- Lower deck of a six-legged walking robot, 2.0 kg loaded. Datum: the plate's middle, x across, y to the rear, mm.
- Hip axes at x ±54, y -108, 0 and 108. Each has a ball bearing, 8 outside and 4 wide, with a 9.5 x 0.9 flange on the underside. Its outer ring must not turn.
- An upright wall turns with each leg and passes the deck 13.7 from the hip axis.
- Eight posts stand on top at (±11.1, ±128.6) and (±33.3, ±54), with M2.5 screws from below.
- Cable ties, 3.6 x 1, hold a battery 29 wide (x 0, ties at y -55 and -5), a fuse holder 8 wide (-15, 30) and two leads, together 6 wide (-20.5, 84).
- A 12 x 1.5 strap holds a block 45.5 x 26.5, centred at (13, 72), across its width.
- Each hip: 11 N upward and up to 46 N sideways.
- Dry, indoors; 300 a year.

The plate has to hold six bearings and a battery tray's worth of ties, so I want a flat sheet that gives a little instead of cracking. That is 3.18 mm polycarbonate, routed, because a laser chars it at this thickness. The slots' 0.5 mm corners need a 1 mm cutter.

The bearing seats are reamed to 7.97 mm, so the 8 mm rings press in by 0.03. They go in from below, where a small countersink leads them, and the upward load pulls each flange against the plate.

Each hip sits on a lobe of 12.7 mm radius, which clears the turning wall by 1 mm. The hip axes lie 16 mm outside a spine 76.2 mm wide: 11 N x 16 mm on 25.4 x 3.18 mm is about 4 MPa. A 6 mm fillet eases the corners between the lobes.

Every tie has a 3.2 x 4 mm slot on each side of what it holds, and the strap has two of 13 x 3.2 mm. A triangular window and a 50 x 10 mm one lighten the front. The rear stays whole, since the block and leads lie there.

The model, in FreeCAD:

```python
"""Bottom plate."""

import math
import FreeCAD as App
import Part
from FreeCAD import Vector

PLATE_T = 3.18
PLATE_L, SPINE_W, LOBE_R = 266.7, 76.2, 12.7
HIP_X, HIP_PITCH = 54, 108
NOSE_HALF, NOSE_ROOT, NOSE_R, LOBE_FILLET = 12, 35, 22, 6
CAP_CLEAR = 2.9
EDGE_BREAK = 0.3
STANDOFF_XY = [(sx * x, sy * y) for x, y in ((11.1, 128.6), (33.3, 54)) for sy in (-1, 1) for sx in (-1, 1)]
WINDOW_R = 3
LIGHTENING_HALF, LIGHTENING_BASE, LIGHTENING_TIP = 34, -83.5, -123.5  # the rear of the bottom plate is whole and carries the supply
TIE_T = 1
TIE_SLOT = (3.2, 4)
STRAP_T = 1.5
STRAP_SLOT = (13, 3.2)
SECOND_WINDOW, SECOND_WINDOW_Y = (50, 10), -66  # behind the bottom plate's triangle; the pack bridges it
BEARING_D = 8
PLATE_SEAT = BEARING_D - 0.03
PACK = (29, 86, 17)
PACK_TIES = (-55, -5)
CELL, CELL_XY = (45.5, 26.5, 17.5), (13, 72)  # the logic's 9 V block, IEC 60086 6LR61 at its largest; it slides out on the left
HOLDER, HOLDER_XY, HOLDER_TIE_Y = (8, 30, 9), (-15, 39), 30
MAIN_D = 3
PACK_LEAD_XY = (-20.5, 84)  # the pack's two leads are tied down side by side here
LEGS = [("front right", -1, -HIP_PITCH, 36), ("middle right", -1, 0, -4), ("rear right", -1, HIP_PITCH, -39),
        ("front left", 1, -HIP_PITCH, 45), ("middle left", 1, 0, 2), ("rear left", 1, HIP_PITCH, -26)]


def corners_at(shape, points):
    """The upright edges that stand on the given points."""
    found = []
    for e in shape.Edges:
        c = e.CenterOfMass
        if abs(c.z - PLATE_T / 2) < 0.01 and any(math.dist((c.x, c.y), p) < 0.01 for p in points):
            found.append(e)
    return found


def both_ways(x, y):
    return [(sx * x, sy * y) for sx in (-1, 1) for sy in (-1, 1)]


HIP_XY = [(side * HIP_X, y) for _, side, y, _ in LEGS]
BOTTOM_TIED = [*((PACK[0], 0, y) for y in PACK_TIES), (HOLDER[0], HOLDER_XY[0], HOLDER_TIE_Y), (2 * MAIN_D, *PACK_LEAD_XY)]


def tie_slots(tied):
    """A slot on each side of what a tie holds: its width, x and y."""
    return [(x + s * (width + TIE_T) / 2, y) for width, x, y in tied for s in (-1, 1)]


def prism(points):
    """A polygon as thick as the plate."""
    wire = Part.makePolygon([Vector(x, y, 0) for x, y in [*points, points[0]]])
    return Part.Face(wire).extrude(Vector(0, 0, PLATE_T))


def rounded_box(size, radius, x, y):
    """A block through the plate, centred on x and y, with rounded corners."""
    w, h = size
    box = Part.makeBox(w, h, PLATE_T, Vector(x - w / 2, y - h / 2, 0))
    corners = [(x + dx, y + dy) for dx, dy in both_ways(w / 2, h / 2)]
    return box.makeFillet(radius, corners_at(box, corners))


def lobes(y):
    """A pair of lobes, joined across the spine."""
    a, b = Vector(-HIP_X, y - LOBE_R, 0), Vector(HIP_X, y - LOBE_R, 0)
    c, d = Vector(HIP_X, y + LOBE_R, 0), Vector(-HIP_X, y + LOBE_R, 0)
    wire = Part.Wire([
        Part.LineSegment(a, b).toShape(),
        Part.Arc(b, Vector(HIP_X + LOBE_R, y, 0), c).toShape(),
        Part.LineSegment(c, d).toShape(),
        Part.Arc(d, Vector(-HIP_X - LOBE_R, y, 0), a).toShape(),
    ])
    return Part.Face(wire).extrude(Vector(0, 0, PLATE_T))


def plate_outline():
    """A spine with six lobes, a nose at each end, and the standoffs' holes."""
    edge, tip = HIP_PITCH + LOBE_R, PLATE_L / 2
    nose = [(NOSE_ROOT, edge), (NOSE_HALF, tip), (-NOSE_HALF, tip), (-NOSE_ROOT, edge)]
    spine = Part.makeBox(SPINE_W, 2 * HIP_PITCH, PLATE_T, Vector(-SPINE_W / 2, -HIP_PITCH, 0))
    outline = spine.multiFuse([
        *(lobes(y) for y in (-HIP_PITCH, 0, HIP_PITCH)),
        prism(nose),
        prism([(-x, -y) for x, y in nose]),
    ]).removeSplitter()
    outline = outline.makeFillet(NOSE_R, corners_at(outline, both_ways(NOSE_HALF, tip) + both_ways(NOSE_ROOT, edge)))
    outline = outline.makeFillet(LOBE_FILLET, corners_at(outline, both_ways(SPINE_W / 2, LOBE_R) + both_ways(SPINE_W / 2, HIP_PITCH - LOBE_R)))
    return outline.cut([Part.makeCylinder(CAP_CLEAR / 2, PLATE_T, Vector(x, y, 0)) for x, y in STANDOFF_XY])


def bearing_seat(x, y):
    """A through hole, countersunk at 90 degrees from the underside."""
    sink_r = BEARING_D / 2 + EDGE_BREAK
    hole = Part.makeCylinder(PLATE_SEAT / 2, PLATE_T, Vector(x, y, 0))
    sink = Part.makeCone(sink_r, PLATE_SEAT / 2, sink_r - PLATE_SEAT / 2, Vector(x, y, 0))
    return hole.fuse(sink)


outline = plate_outline()
triangle = [(LIGHTENING_HALF, LIGHTENING_BASE), (-LIGHTENING_HALF, LIGHTENING_BASE), (0, LIGHTENING_TIP)]
window = prism(triangle)
window = window.makeFillet(WINDOW_R, corners_at(window, triangle))

cuts = [window]
for s in (-1, 1):
    cuts.append(rounded_box(STRAP_SLOT, 0.5, CELL_XY[0], CELL_XY[1] + s * (CELL[1] + STRAP_T) / 2))
cuts += [rounded_box(TIE_SLOT, 0.5, x, y) for x, y in tie_slots(BOTTOM_TIED)]
cuts.append(rounded_box(SECOND_WINDOW, WINDOW_R, 0, SECOND_WINDOW_Y))
plate = outline.cut(cuts)
plate = plate.cut([bearing_seat(x, y) for x, y in HIP_XY])  # seats for F693ZZ

result = plate
Part.show(result)
```
